Three screws hold the cap on a robot's elbow. Their pockets, and a moulding hole in the middle, open into a shallow recess in the cap's top, and need a neat cover.

- Recess: flat floor, 3 mm deep, a rounded square 96 mm across its flats (|x|^2.5 + |y|^2.5 = 48^2.5, in mm); its wall leans outward.
- Screw pockets: 7 mm wide, on an 80 mm circle at 60°, 180° and 300°. Middle hole: 5 mm.
- The cover must keep out dust and splashes, and stay on while the arm swings.
- A fitter removes it to open the cap, perhaps once in some years, and may then fit a new one.
- It is wiped clean, and must not yield visibly over the pockets when pressed.
- 1,000 a year.

A lid with clips would need a mould, and gaps for the clips. Adhesive film seals the pockets and costs little enough to be replaced after each opening, so I die cut it from self-adhesive polycarbonate.

The thickness is 0.5 mm: stiff enough to span a 7 mm pocket, and thin enough to peel. Lying on the floor of a 3 mm recess, its edge is 2.5 mm below the rim, where sleeves and cartons can't lift it.

The outline repeats the recess at 95.4 mm across, 0.3 mm smaller on each side. That allows for placing it by hand and still leaves at least 4 mm of glued land outside each pocket. It has no holes, so nothing has to be lined up with the screws.

The model, in FreeCAD:

```python
"""Elbow badge."""

import math
import FreeCAD as App
import Part
from FreeCAD import Vector

RECESS = 50
FULLNESS = 2.5
BADGE_T = 0.5
UP = Vector(0, 0, 1)


def polar(r, angle, z=0):
    return Vector(r * math.cos(math.radians(angle)), r * math.sin(math.radians(angle)), z)


def angles(count, start=0):
    return [start + 360 * k / count for k in range(count)]


def loop(points):
    curve = Part.BSplineCurve()
    curve.interpolate(Points=points, PeriodicFlag=True, Parameters=[float(k) for k in range(len(points) + 1)])
    return Part.Wire([curve.toShape()])


def squircle_r(half, fullness, angle):
    way = polar(1, angle)
    return half / (abs(way.x) ** fullness + abs(way.y) ** fullness) ** (1 / fullness)


def squircle(z, half, fullness):
    """A circle (fullness 2) that grows toward a rounded square."""
    return loop([polar(squircle_r(half, fullness, a), a, z) for a in angles(24, 165)])


result = Part.Face(squircle(0, RECESS - 2.3, FULLNESS)).extrude(UP * BADGE_T)
Part.show(result)
```
